Inside a tube joint for hot acids and ultrapure water, this insert holds the end of a 19.05 x 15.9 mm tube, keeps the passage flush and seals to a fitting's body at 8.3 bar, or 2.8 bar at 200 °C, while a nut presses the tube onto it with about 850 N. Measured outward from the elbow's centre, the body offers an annular groove 19.4 to 21.4 mm across, from its floor at 22 mm to its inner lip's end at 26 mm, a 45° seat opening from a 16.07 mm bore at 25 mm, a 21.4 mm socket up to 28 mm, wider beyond, and an 18° cone that is 23.9 mm across at 42 mm; the nut's 35° cone bears on the tube between 45.8 and 47.2 mm, narrowing from 21.3 to 19.4 mm. Production needs 40,000 a year.

The insert is wetted by hot acid, so it is PFA. It is injection moulded: a split cavity forms the waist, and two axial cores form tongue, lip and nose without a seam.

The tongue is 1.1 mm thick in the 1.0 mm groove, 0.05 mm of interference on each side. A 45° chamfer thins its tip to 0.75 mm for entry, and it ends 0.8 mm above the floor. The 45° lip can then land on the seat, flush with the bore.

The tube slides over a 21.2 mm bulge and a 19.2 mm waist to a 21.5 mm shoulder. Its wall thins to √(10.6² + 9.525² − 7.95²) − 10.6 = 1.23 mm at the bulge. The bulge's 18° back leaves 1.28 mm to the body's cone, so the seat closes before the tube is pinched.

The 45° nose is thick where the nut bears first and runs out to a 0.1 mm land at the tube's bore.

The part in OpenSCAD (millimetres):

```openscad
// Sleeve.

$fn = 96;

TUBE_ID = 15.9;
BORE_R = TUBE_ID / 2;
DRAFT = 0.5;
SLOPE = tan(DRAFT);
SOCKET_R = 10.7;
GROOVE_W = 1;
LIP_Z = 26;
LIP_R = SOCKET_R - GROOVE_W;
BLEND = 0.4;  // inside corners
SEAT = 1;  // 45 degree seat in the lip
// the nose runs out at the tube's bore, to enter it and leave no pocket
NOSE_Z = 47.5;
NOSE_LAND = 0.1;
NOSE_ANGLE = 45;
NOSE_R = BORE_R + NOSE_LAND;
// foot of the bevel inside the nose
THROAT_R = 7.85;
THROAT_Z = 46.3;
BULGE_R = 10.6;
BULGE_Z = 42;
WAIST_R = 9.6;
BACK_ANGLE = 18;
SHOULDER_Z = 33.5;
TONGUE_L = 3.2;
TONGUE_TIP = 0.75;
GRIP = 0.05;  // interference on each side
LIP_GAP = 0.4;
CREST_Z = NOSE_Z - (BULGE_R - NOSE_R) / tan(NOSE_ANGLE);
SEAT_R = THROAT_R + (THROAT_Z - LIP_Z + SEAT) * SLOPE;  // the drafted bores of sleeve and body meet flush
WAIST_Z = BULGE_Z - (BULGE_R - WAIST_R) / tan(BACK_ANGLE);

function xy(p) = [p[0], p[1]];
function unit(v) = v / norm(v);

// Arc of radius r that rounds corner p between its neighbours a and b.
function arc(a, p, b, r, steps = 12) =
    let (
        u = unit(a - p),
        v = unit(b - p),
        half = acos(u * v) / 2,
        inward = unit(u + v),
        centre = p + inward * r / sin(half),
        middle = atan2(-inward[1], -inward[0]),
        sweep = sign(cross(u, v)) * (90 - half)
    )
    [for (i = [0 : steps])
        let (angle = middle + sweep * (1 - 2 * i / steps))
        centre + r * [cos(angle), sin(angle)]];

// A half section through [radius, height] points; a third number rounds that corner.
module section(points) {
    n = len(points);
    polygon([
        for (i = [0 : n - 1])
            let (p = points[i])
            each len(p) > 2
                ? arc(xy(points[(i + n - 1) % n]), xy(p), xy(points[(i + 1) % n]), p[2])
                : [p]
    ]);
}

inner = LIP_R - GRIP;
outer = SOCKET_R + GRIP;
tip_z = LIP_Z - TONGUE_L;
root_z = LIP_Z + LIP_GAP;
lead_in = outer - inner - TONGUE_TIP;

module sleeve() {
    rotate_extrude()
        section([
            // conical lip
            [SEAT_R, LIP_Z - SEAT],
            [SEAT_R + SEAT + LIP_GAP, root_z],
            [inner, root_z],
            // tongue
            [inner, tip_z + lead_in],
            [inner + lead_in, tip_z],
            [outer, tip_z],
            // land and tube stop
            [outer, SHOULDER_Z],
            [WAIST_R, SHOULDER_Z, BLEND],
            // bulge
            [WAIST_R, WAIST_Z, 2 * BLEND],
            [BULGE_R, BULGE_Z, 2 * BLEND],
            [BULGE_R, CREST_Z, 2 * BLEND],
            // nose
            [NOSE_R, NOSE_Z],
            [BORE_R, NOSE_Z],
            [THROAT_R, THROAT_Z],
        ]);
}

sleeve();
```
